Where each of a crawler's six wheel shafts leaves its gas-filled gear case (1,800 places a year), one piece must hold the outer ball bearing and the shaft seal and close the case against 10 m of gritty water. Measured from the vehicle's centre plane, the case wall runs from 60 to 68 mm with a 40 mm bore and four M3 threads on a 48 mm circle, the bearing (32 mm outside, 9 wide) lies at 64 to 73, and the lip seal (15 × 26 × 7) follows it on a 15 mm shaft. The bearing presses sideways with about 1 kN; at the tightest places the turning hub has a skirt of 44 mm inside diameter that starts at 76, and its face is at 83.

Bearing and seal must share one axis, so both seats and the spigot are turned in one chucking from 6061.

The 40 mm spigot fits the case bore, with a groove for a 1.5 mm O-ring at 65. Under that groove 2.8 mm of wall remains round the bearing, whose load is only 1,000 / (32 × 9) = 3.5 MPa. The bearing's seat has 0.01 mm of play so that it slides in by hand, and its shoulder lies 0.2 mm behind the bearing, so tightening the flange never preloads the shaft.

A 56 mm flange, 4 mm thick, takes four M3 screws. Their heads end at 75, just short of the turning skirt. The 38 mm boss reaches inside the skirt with 3 mm of air all round and stops at 82, 1 mm from the hub. Its end closes in to a 16 mm hole, a lip that keeps coarse grit off the seal.

The part in CadQuery (millimetres):

```python
"""Seal carrier."""

import cadquery as cq

CLEAR = {2: 2.4, 2.5: 2.9, 3: 3.4, 4: 4.5, 5: 5.5, 6: 6.6}
LEAD_IN = 0.5
SLIP = 0.03  # taken off a shaft for a slip fit
SLIDE = 0.01  # play of the ring whose load stands still, H7 or g6: it goes in by hand, so that no bearing is pressed through its balls
END_FLOAT = 0.2  # left behind an axle's outer bearing, so that the stack never preloads the pair
GROOVE = {2: (2.6, 1.5), 1.5: (2.1, 1.15)}  # O-ring cord: width and depth of its groove
BODY_X = 60
COVER_T = 8
COVER_X = BODY_X + COVER_T
AXLE_D = 15
AXLE_BEARING = (AXLE_D, 32, 9)  # 6002
LIP_SEAL = (AXLE_D, 26, 7)
OUTER_BEARING_X = 64
SEAL_X = 73.7
CARRIER_SPIGOT_D, CARRIER_FLANGE_D, CARRIER_BOSS_D, CARRIER_PCD, CARRIER_FLANGE_T, CARRIER_END_X = 40, 56, 38, 48, 4, 82
CARRIER_RING_X = 65


def shaft_groove(r, z, cord):
    """Section points of an O-ring's groove in a shaft, with z rising."""
    width, depth = GROOVE[cord]
    return [(r, z - width / 2), (r - depth, z - width / 2), (r - depth, z + width / 2), (r, z + width / 2)]


def make_seal_carrier():
    spigot, flange, boss = (CARRIER_SPIGOT_D - SLIP) / 2, CARRIER_FLANGE_D / 2, CARRIER_BOSS_D / 2
    seat, seal, bore = (AXLE_BEARING[1] + SLIDE) / 2, LIP_SEAL[1] / 2, AXLE_D / 2 + 0.5
    back, top, shoulder, lip = BODY_X + 1.5, COVER_X + CARRIER_FLANGE_T, OUTER_BEARING_X + AXLE_BEARING[2] + END_FLOAT, SEAL_X + LIP_SEAL[2]
    profile = [
        (seat, back + LEAD_IN), (seat + LEAD_IN, back),
        (spigot - LEAD_IN, back), (spigot, back + LEAD_IN),
        *shaft_groove(spigot, CARRIER_RING_X, 1.5),
        (spigot, COVER_X), (flange, COVER_X),
        (flange, top - 0.5), (flange - 0.5, top), (boss, top),
        (boss, CARRIER_END_X - 1), (boss - 1, CARRIER_END_X),
        (bore, CARRIER_END_X), (bore, lip),  # grit lip
        (seal, lip), (seal, shoulder + LEAD_IN), (seal + LEAD_IN, shoulder),
        (seat, shoulder),
    ]
    return (
        cq.Workplane("XZ")
        .polyline(profile)
        .close()
        .revolve(360, (0, 0, 0), (0, 1, 0))
        .copyWorkplane(cq.Workplane("XY", origin=(0, 0, top)))
        .polarArray(CARRIER_PCD / 2, 45, 360, 4)
        .hole(CLEAR[3], CARRIER_FLANGE_T)
    )


result = make_seal_carrier()
```
